- The load platform of a tracked robot chassis: buyers bolt their own boards, battery and payload to it.
- It lies on the inward flanges of two side walls. Walls: 142 mm apart over their outer faces. Flanges: inner edges 126 mm apart, but 100 mm at the screws; 150 mm long.
- Four M3 screws hold it, in a rectangle of 128 mm (lengthwise) by 120 mm.
- Boards come with M3 screws in hole patterns nobody can predict.
- Motor leads, 1.3 mm thick, come up from below and must reach the boards wherever they sit.
- Load: 6 kg, spread over the surface.
- Used indoors and handled by children. 3,000 needed a year.

Unknown hole patterns call for slots rather than holes, and a laser cuts 22 of them without tooling. They are 3.2 mm wide: powder coat of 0.06 mm a side leaves 3.08 mm, which an M3 screw still passes.

The four slots along the long edges lie 59 mm from the middle line. An M3 nut under the plate, 5.5 mm across its flats, then reaches 61.75 mm, and the flange begins at 63 mm; from a slot at 61 mm it would reach 63.75 mm and hit the flange. Next to the plate's own four screws, where the flange is wider, the slots end soon enough that a nut at the very end still clears it, by 0.4 mm at its corners; with slots 2 mm longer it would hit. The short slot beside them lies at 53.5 mm, which keeps 2.3 mm of metal between it and its neighbour.

The slots cost strength, so that sets the check. Over a span of 126 mm, 59 N gives 914 N mm at 8 mm from the middle line, where slots and an opening leave 77 mm of the 152 mm length. In 2 mm sheet that is 18 MPa, low for aluminium 5052-H32.

The plate is flat, 152 × 136 mm, so its long edges stay 3 mm inside the walls' outer faces. Corners are rounded to 3 mm for hands. Two openings, 36 × 14 and 20 × 34 mm, let the leads through, one near the side and one in the middle. Their corners are cut and rounded.

The part in FreeCAD (millimetres):

```python
"""Top deck."""

import FreeCAD as App
import Part
from FreeCAD import Vector

SHEET = 2
M3_HOLE = 3.4
SLOT_W = 3.2
DECK_X = (-30, 122)
DECK_HALF = 68
DECK_R = 3
DECK_SCREWS = [(x, y) for x in (-18, 110) for y in (-60, 60)]
DECK_SLOTS_ALONG = [  # x from, x to, y; nuts under the first four clear the flanges
    (-5, 39, -59), (46.5, 96, -59), (-5, 39, 59), (46.5, 96, 59), (53.5, 69.5, -53.5),
    (53.5, 69.5, -33.5), (53.5, 69.5, -28), (58, 75.5, -14), (57, 82, -8), (53.5, 69.5, 14), (53.5, 69.5, 20), (53.5, 87, 33.5),
    (0, 17, -13.5), (-10, 10.5, -8), (5.5, 17, 0), (-12, 39, 33.5), (3, 25, 47.5),
]
DECK_SLOTS_ACROSS = [(-48, -4, -20.5), (4, 48, -20.5), (7, 28, 2.5), (-43, 43, 49.5), (-43, 43, 95)]  # y from, y to, x
DECK_OPENINGS = [((17, -46), 36, 14, 4), ((33, 0), 20, 34, 5)]  # centre, length, width, cut corner


def round_corners(plate, radius):
    """Fillet the upright edges of a plate."""
    upright = [e for e in plate.Edges if abs(e.Vertexes[0].Z - e.Vertexes[-1].Z) > SHEET / 2]
    return plate.makeFillet(radius, upright)


def slots(rows, width, across=True):
    """Slots given as (from, to, place), along y if across, else along x."""
    solids = []
    r = width / 2
    for start, end, at in rows:
        middle = (start + end) / 2
        half = (end - start) / 2
        a = half - r
        wire = Part.Wire([
            Part.LineSegment(Vector(-a, -r, 0), Vector(a, -r, 0)).toShape(),
            Part.Arc(Vector(a, -r, 0), Vector(half, 0, 0), Vector(a, r, 0)).toShape(),
            Part.LineSegment(Vector(a, r, 0), Vector(-a, r, 0)).toShape(),
            Part.Arc(Vector(-a, r, 0), Vector(-half, 0, 0), Vector(-a, -r, 0)).toShape(),
        ])
        slot = Part.Face(wire).extrude(Vector(0, 0, SHEET))
        if across:
            slot.rotate(Vector(0, 0, 0), Vector(0, 0, 1), 90)
            slot.translate(Vector(at, middle, 0))
        else:
            slot.translate(Vector(middle, at, 0))
        solids.append(slot)
    return solids


def opening(centre, length, width, corner):
    """Rectangular opening with cut and rounded corners."""
    x, y = length / 2, width / 2
    points = [
        (-x + corner, -y), (x - corner, -y), (x, -y + corner), (x, y - corner),
        (x - corner, y), (-x + corner, y), (-x, y - corner), (-x, -y + corner),
    ]
    points.append(points[0])
    outline = Part.makePolygon([Vector(centre[0] + px, centre[1] + py, 0) for px, py in points])
    return round_corners(Part.Face(outline).extrude(Vector(0, 0, SHEET)), SHEET)


deck = Part.makeBox(DECK_X[1] - DECK_X[0], 2 * DECK_HALF, SHEET, Vector(DECK_X[0], -DECK_HALF, 0))
deck = round_corners(deck, DECK_R)

cuts = slots(DECK_SLOTS_ALONG, SLOT_W, across=False)
cuts += slots(DECK_SLOTS_ACROSS, SLOT_W)
cuts += [opening(*row) for row in DECK_OPENINGS]
cuts += [Part.makeCylinder(M3_HOLE / 2, SHEET, Vector(x, y, 0)) for x, y in DECK_SCREWS]

result = deck.cut(cuts)
Part.show(result)
```
